This panel closes the front of a rack-mounted control unit and carries its whole weight: up to 5 kg, centred about 150 mm behind it, with no shelf below. It bolts to 19-inch rails in a 2U space (482.6 mm wide, at most 88.9 high, M6 or 10-32 screws on 465.1 x 76.2 mm). Measured from the panel's centre and seen from the front, four M4 screws at x = ±206, y = ±25 mm hold the case behind it. On y = 0 it takes five snap bushings for 9.5 mm holes, at x = -91, -59.5, -28, 3.5 and 35, in line with adjusters behind, and a snap-in rocker switch for a 22.1 x 12.6 mm window at x = -149.5. Both kinds of snap-in grip up to 3.2 mm. Operators see it daily and wipe it with isopropanol. We need 100 a year.

The weight makes a moment of 5 × 9.81 × 0.15 = 7.4 N·m, or about 48 N at each rack slot. That force bends the panel over the 26.5 mm between slot and case screw. Over half the panel's height less the screw hole, 39.5 mm, the stress in 3 mm aluminium 5052-H32 is about 22 MPa, and 3 mm plus paint still lies within the snap-ins' 3.2 mm grip.

Everything on the panel is a hole, so it is a flat laser-cut plate, 482.6 x 88 mm, deburred and painted. No bend or machining is needed.

The rack slots are 10.3 x 6.8 mm, which passes either screw and leaves sideways room for the rails. The M4 holes are 4.5 mm. The bushing holes are cut at 9.6 mm because paint closes them to about 9.5. Corners have a 1 mm radius.

The part in OpenSCAD (millimetres):

```openscad
// Front panel.

$fn = 96;

M4_CLEAR = 4.5;
PANEL_W = 482.6;
PANEL_H = 88;
PANEL_T = 3;
PANEL_R = 1;
RACK_PITCH = [465.1, 76.2];
RACK_SLOT = [10.3, 6.8];
PORT_PITCH = 31.5;
PORT_HOLE = 9.6;
PORT_XS = [for (k = [0:4]) -91 + k * PORT_PITCH];
SWITCH_X = -149.5;
SWITCH_WINDOW = [22.1, 12.6];
BODY_W = 430;
FLANGE_INSET = 9;
SCREW_X = BODY_W / 2 - FLANGE_INSET;
WALL_SCREW_PITCH = 50;

module rounded_rectangle(size, r) {
    offset(r = r)
        square([size[0] - 2 * r, size[1] - 2 * r], center = true);
}

module slot(size) {
    hull()
        for (side = [-1, 1])
            translate([side * (size[0] - size[1]) / 2, 0])
                circle(d = size[1]);
}

module grid_2x2(pitch) {
    for (x = [-1, 1], y = [-1, 1])
        translate([x * pitch[0] / 2, y * pitch[1] / 2])
            children();
}

linear_extrude(height = PANEL_T)
    difference() {
        rounded_rectangle([PANEL_W, PANEL_H], PANEL_R);

        grid_2x2(RACK_PITCH)
            slot(RACK_SLOT);

        grid_2x2([2 * SCREW_X, WALL_SCREW_PITCH])
            circle(d = M4_CLEAR);

        for (x = PORT_XS)
            translate([x, 0])
                circle(d = PORT_HOLE);

        translate([SWITCH_X, 0])
            square(SWITCH_WINDOW, center = true);
    }
```
